The rotor core of our servo motor is built from sheets, 720,000 a year. It carries the flux between ten magnets and passes their torque to the shaft.

The shaft's seat is 29.96 mm, with two keys opposite each other, 5 mm wide, their tops 16.98 mm from the axis. The packs slide on cold and are bonded. The magnets are bonded outside, at 23 mm radius. Each spans 32.4 degrees and has edges 1 mm thick, and they must find their places without a jig.

The core is made of three packs. To cancel cogging, the magnets of each pack must stand 2 degrees further round than those of the pack before, although the keys run straight through. We want only one kind of sheet.

Half a pole's flux, 4.7 mWb per metre of core, runs round the sheet. Speed is 3,000 rpm.

The skew comes from the key notches. Each sheet has three pairs of them, at 0, 70 and 110 degrees. Whole poles are 36 degrees apart, so 70 is two poles less 2 degrees, and 110 is three poles plus 2. Each pack uses another pair, and one die makes every sheet.

The flux hardly changes in the rotor's iron, so 0.5 mm M400-50A is enough. A compound die cuts bore, notches and rim in one stroke, which keeps them true to each other.

The bore is 30, a sliding fit with room for adhesive. Notches are 5.04 wide and reach 17.3 mm out, so the keys touch only at their sides. Outside them 5.7 mm of iron remains: 4.7 / 5.7 is about 0.8 T.

Ten ribs on the 46 mm rim, 1.2 wide and 0.6 high, space the magnets with about 0.1 mm of play on each side. They stay below the magnets' thin edges.

The part in CadQuery (millimetres):

```python
"""Rotor lamination."""

import cadquery as cq

KEY = 5
KEY_NOTCH_DEEP = 2.3
KEY_NOTCH_WIDE = KEY + 0.04
POLES = 10
POLE_PITCH = 360 / POLES
ROW_SKEW = 2
ROTOR_SHEET = 0.5
KEY_NOTCHES = (3 * POLE_PITCH + ROW_SKEW, 0, 2 * POLE_PITCH - ROW_SKEW)  # each pack takes another pair of notches, which sets its skew
CORE_D, CORE_BORE = 46, 30
POLE_RIB_WIDTH, POLE_RIB_HIGH = 1.2, 0.6  # the ribs between the magnets

ribs = (
    cq.Workplane("XY")
    .polarArray(CORE_D / 2, POLE_PITCH / 2, 360, POLES)
    .rect(2 * POLE_RIB_HIGH, POLE_RIB_WIDTH)
    .extrude(ROTOR_SHEET)
    .edges("|Z")
    .fillet(0.25)
)

notch_pair = (
    cq.Workplane("XY")
    .rect(CORE_BORE + 2 * KEY_NOTCH_DEEP, KEY_NOTCH_WIDE)
    .extrude(ROTOR_SHEET)
    .edges("|Z")
    .fillet(0.3)
)

lamination = (
    cq.Workplane("XY")
    .circle(CORE_D / 2)
    .circle(CORE_BORE / 2)
    .extrude(ROTOR_SHEET)
    .union(ribs)
)
for angle in KEY_NOTCHES:
    lamination = lamination.cut(notch_pair.rotate((0, 0, 0), (0, 0, 1), angle))

result = lamination
```
